A rover's arm moves its forearm by a parallelogram link with two side plates. This part is the pivot at each of the link's four corners: fixed to the link, it lets the neighbouring plate swing.

Distances are from the link plate's outer face, positive outward.

- Link plate: 0 to −4 mm, with an 8 mm reamed hole. Behind it stands a 14 mm brace with an M5 thread on the same axis.
- Swinging plate: 1 to 5 mm, with a plastic bush of 10 mm bore from 1 to 6 mm. The bush's flange is 18 mm across and faces outward.
- Another arm plate passes at 11 mm.
- Radial load: up to 1.2 kN at the motor's peak torque.
- Motion: 130° to and fro at 15°/s, in dust, without grease.
- The swinging plate must stay on but never be pinched.
- Four a year.

An M5 screw alone would be a poor journal, so a turned sleeve goes round it and is clamped to the link. A spigot 8 mm across and 3 mm long centres it in the link plate. It stops 1 mm short of the brace, so the screw clamps the plate and not the spigot.

The journal is 9.95 mm across for the 10 mm bush and 6.2 mm long. The bush ends at 6 mm, which leaves 0.2 mm of end play however tight the screw is. The 18 mm head covers the bush's flange. It is 3 mm thick, just enough to sink the M5 head, and ends at 9.2 mm, 1.8 mm below the passing plate.

The load acts 3.5 mm out, so 1.2 kN bends the spigot's root with 4.2 N m. On its 39 mm³ that is 108 MPa, which 6061-T6 carries. The sleeve is turned and then anodised, as the bush rubs on it dry.

CAD program (build123d, mm):

```python
"""Link sleeve. z runs outward from the arm's centre plane; the link plate's outer face, the brief's 0, is at z = 25."""

import math
from build123d import *

CLEAR = {3: 3.4, 4: 4.5, 5: 5.5, 6: 6.6, 8: 9}
SINK = {3: 6.8, 4: 9, 5: 11.2, 6: 13.5}  # ISO 10642 heads
BUSH_FLANGE = 1
EDGE = 0.5  # lead-in chamfer
PLATE = 4
LINK_IN = 21
FOREARM_IN = 26
SLEEVE_HEAD, SLEEVE_PILOT, SLEEVE_PLAY = 3, 8, 0.2


def rounded(points):
    """A face from corners (x, y) or (x, y, radius)."""
    spots, edges, ends = [Vector(*p[:2]) for p in points], [], []
    for k, (p, spot) in enumerate(zip(points, spots)):
        back, ahead = (spots[k - 1] - spot).normalized(), (spots[(k + 1) % len(spots)] - spot).normalized()
        radius, half = p[2] if len(p) > 2 else 0, math.radians(back.get_angle(ahead)) / 2
        ends.append([spot + way * (radius / math.tan(half)) for way in (back, ahead)])
        if radius:
            edges.append(Edge.make_three_point_arc(ends[-1][0], spot + (back + ahead).normalized() * (radius / math.sin(half) - radius), ends[-1][1]))
    edges += [Edge.make_line(a[1], b[0]) for a, b in zip(ends, ends[1:] + ends[:1]) if (a[1] - b[0]).length > 1e-6]
    return upward(Face(Wire(edges)))


def upward(face):
    return face if face.normal_at().Z > 0 else -face


def stepped(*steps):
    """A turned outline from steps (diameter, from, to), with a lead-in on each end of the piece."""
    points = [(d, z) for d, z0, z1 in steps for z in (z0, z1)]
    (d0, z0), (d1, z1) = points[0], points[-1]
    return [(d0 - 2 * EDGE, z0), (d0, z0 + EDGE), *points[1:-1], (d1, z1 - EDGE), (d1 - 2 * EDGE, z1)]


def half_section(outside, inside=None):
    """The sketch to revolve, from outlines of (diameter, z)."""
    points = outside + (inside or [(0, outside[0][1]), (0, outside[-1][1])])[::-1]
    return Plane.XZ * rounded([(d / 2, z) for d, z in points])


def turned(outside, inside=None):
    with BuildPart() as piece:
        revolve(half_section(outside, inside), Axis.Z)
    return piece.part


FOREARM_OUT = FOREARM_IN + PLATE


def sleeve_section(inner, outer):
    """A pivot that is clamped to the plate whose outer face is at inner, and turns in the plate whose outer face is at outer."""
    neck = outer + BUSH_FLANGE + SLEEVE_PLAY
    top, mouth = neck + SLEEVE_HEAD, (SINK[5] - CLEAR[5]) / 2
    return (stepped((SLEEVE_PILOT, inner - 3, inner), (9.95, inner, neck), (18, neck, top)), [(CLEAR[5], inner - 3), (CLEAR[5], top - mouth), (SINK[5], top)])


LINK_SLEEVE_SECTION = sleeve_section(LINK_IN + PLATE, FOREARM_OUT)

result = turned(*LINK_SLEEVE_SECTION)
```
